One side of a robot's upper arm is open over the elbow's belt drive, and this part closes it. Datum: the elbow axis and the arm's mid-plane; heights run along the arm, positive away from the shoulder.
- It seats on a flat face 89.3 mm from the mid-plane, on a 1 mm foam seal squeezed to 0.7 mm.
- At the mid-plane the arm's front and back edges lie at -73/+73 mm at height 0, -56/+77 at -85, -42/+76 at -165 and -42/+69 at -245. They draw in toward the side: at the seat they lie at about -70/+70, -53/+74, -39/+73 and -32/+59. The top is round about the axis.
- The open side ends at -248 mm. There the casting bulges to about 97 mm from the mid-plane, and the cover should run on flush.
- Six M4 threads (across, height): (-32, -199), (-44, -93), (-63, 11), (0, 64), (65, -25), (66, -149).
- Pulleys and belt reach 98.5 mm from the mid-plane.
- Knocks, dust, wiping; 2,000 a year.

The casting's surface has to carry on across the cover, and that surface curves both ways. Injection moulding gives the shape and the screw bosses in one shot, so I use white ABS with an even 2.5 mm wall.

The crown rises to 119 mm from the mid-plane near the elbow, which clears the pulleys. The lower end has 3° of draft and stops 0.6 mm short of the casting at the seat, which leaves a straight seam.

The screws sit in scallops open to the outside, so a straight key reaches them. Five of the heads lie wholly below the surface. At the lowest front screw the skin falls away, and about a third of the head stands out. Each boss carries 4.2 mm of plastic under the head. Its last 0.7 mm is a small pad that passes through the foam and lands on the metal. The screw therefore clamps solid, and the foam is squeezed by the same amount everywhere, as long as the pad isn't crushed. The pad bears on 18 mm² of ABS, which yields at about 40 MPa, so it gives way at 0.7 kN, or some 0.6 N m on the screw. The screws have a dry nylon patch against loosening, which takes torque of its own, so tighten each to 0.4 N m above what it needs to run in; the 2 N m or so that suits an M4 in metal would flatten the pad.

The model, in CadQuery:

```python
"""Arm belt cover. The origin lies on the shoulder axis, in the arm's mid-plane; the elbow axis is 445 above it along z.
The cover is on the -x side, and +y is the arm's back."""

import math
import cadquery as cq

UPPER_ARM = 445
DRAFT = 2
COVER_WALL, COVER_DRAFT, SEAM = 2.5, 3, 0.6
GASKET_GAP = 0.7
CLEARANCE = {3: 3.4, 4: 4.5, 5: 5.5, 6: 6.6, 8: 9}
CAP_HEAD = {3: (5.5, 2.5), 4: (7, 3), 5: (8.5, 4), 6: (10, 5), 8: (13, 6)}  # ISO 4762: head, key
ARM_ROWS = [(0, -75, 75, 63, 0, 30, 3), (40, -73, 75, 63, 0, 30, 4), (80, -66, 73, 63, 0, 30, 6), (120, -57, 70, 66, 2, 30, 7),
            (160, -48, 68, 75, 7, 30, 7), (200, -42, 69, 86, 12, 27, 7), (240, -41, 72, 91, 16, 20, 7), (280, -42, 76, 92, 21, 13, 6),
            (320, -47, 78, 92, 25, 9, 6), (360, -56, 77, 92, 27, 8, 6), (402, -68, 75, 92, 27, 8, 6), (445, -73, 73, 92, 27, 8, 6)]
ARM_LAND = 90
ARM_SEAT = 93.5
ARM_SEAM = 197  # height of the lower end, which reaches down over the belt's lower pulley
ARM_SCREWS = [(-32, 246, 180), (-44, 352, 192), (-63, 456, 172), (0, 509, 90), (65, 420, 0), (66, 296, 0)]

SLOPE = math.tan(math.radians(DRAFT))


def crowned(z, y0, y1, half, crown, lead, edge):
    """A section of the upper arm: front and back with draft, blended edges, crowned sides."""
    def quarter(way, y, inward):
        start, corner = cq.Vector(0, y, z), cq.Vector(way * half, y + inward * SLOPE * half, z)
        shoulder = corner + cq.Vector(way * crown, inward * lead, 0)
        before, after = (corner + (p - corner).normalized() * edge for p in (start, shoulder))
        return [[start, before], [before, corner, after], [after, shoulder, cq.Vector(way * (half + crown), (y0 + y1) / 2, z)]]

    def back(curves):
        return [curve[::-1] for curve in curves[::-1]]

    curves = quarter(1, y0, 1) + back(quarter(1, y1, -1)) + quarter(-1, y1, -1) + back(quarter(-1, y0, 1))
    return cq.Wire.assembleEdges([cq.Edge.makeBezier(c) for c in curves])


def barrel(section, z):
    """Closes a loft with half a turn of its last section about the joint's axis."""
    half = max(v.X for v in section.Vertices())
    rim = [e for e in section.Edges() if e.positionAt(0.5).y > 0]
    axis = cq.Edge.makeLine(cq.Vector(-half, 0, z), cq.Vector(half, 0, z))
    face = cq.Face.makeFromWires(cq.Wire.assembleEdges([*rim, axis]))
    return cq.Solid.revolve(face, 180, cq.Vector(0, 0, z), cq.Vector(1, 0, z))


def arm_skin(wall=0):
    sections = [crowned(z, y0 + wall, y1 - wall, half - wall * (1 - crown / 50), crown * (1 - wall / 50), lead, edge)
                for z, y0, y1, half, crown, lead, edge in ARM_ROWS]
    return cq.Workplane(obj=cq.Solid.makeLoft(sections)).union(cq.Workplane(obj=barrel(sections[-1], UPPER_ARM)))


def zone(inset):
    """All that a cover takes of the skin: above its land, and on the upper side of its seam."""
    low, depth = ARM_SEAM + inset, 70
    rise = depth * math.tan(math.radians(COVER_DRAFT))
    return (
        cq.Workplane("XZ")
        .polyline([(-ARM_LAND, low), (-ARM_LAND - depth, low + rise), (-ARM_LAND - depth, 600), (-ARM_LAND, 600)])
        .close()
        .extrude(250, both=True)
    )


def scallop_cut(screw, width, low, high):
    """A slot from the screw out past the rim, which widens with draft."""
    y, z, turn = screw
    x_dir = (0, math.cos(math.radians(turn)), math.sin(math.radians(turn)))
    wide = width + 2 * (high - low) * SLOPE
    return (
        cq.Workplane(cq.Plane((-ARM_SEAT, y, z), x_dir, (-1, 0, 0)))
        .workplane(offset=low)
        .center(10, 0)
        .slot2D(20 + width, width)
        .workplane(offset=high - low)
        .slot2D(20 + wide, wide)
        .loft()
    )


def cone(screw, low, d_low, high, d_high):
    """A cone on the screw's axis, with heights from the screw's seat."""
    y, z, _ = screw
    return cq.Workplane(obj=cq.Solid.makeCone(
        d_low / 2, d_high / 2, high - low, cq.Vector(-ARM_SEAT - low, y, z), cq.Vector(-1, 0, 0)))


# Screws at the rim sit in scallops, on bosses that reach down to the land.
thread = 4
scallop = CAP_HEAD[thread][0] + 1.2
height = ARM_SEAT - ARM_LAND

outer = arm_skin().intersect(zone(SEAM))
room = arm_skin(COVER_WALL).intersect(zone(SEAM + COVER_WALL))
for screw in ARM_SCREWS:
    outer = outer.cut(scallop_cut(screw, scallop, 0, 30))
    room = room.cut(scallop_cut(screw, scallop + 3.4, -height - 1, 32))
room = max(room.solids().vals(), key=lambda s: s.Volume())

# A pad under each boss passes the gasket, so that the screw clamps solid and the squeeze is set.
low, hole = -height - GASKET_GAP, CLEARANCE[thread]
moulding = outer
for screw in ARM_SCREWS:
    moulding = moulding.union(cone(screw, low, hole + 2.2, -height, hole + 2.3))

moulding = moulding.cut(cq.Workplane(obj=room))
for screw in ARM_SCREWS:
    moulding = moulding.cut(cone(screw, low, hole - low * SLOPE, 0, hole))

result = moulding
```
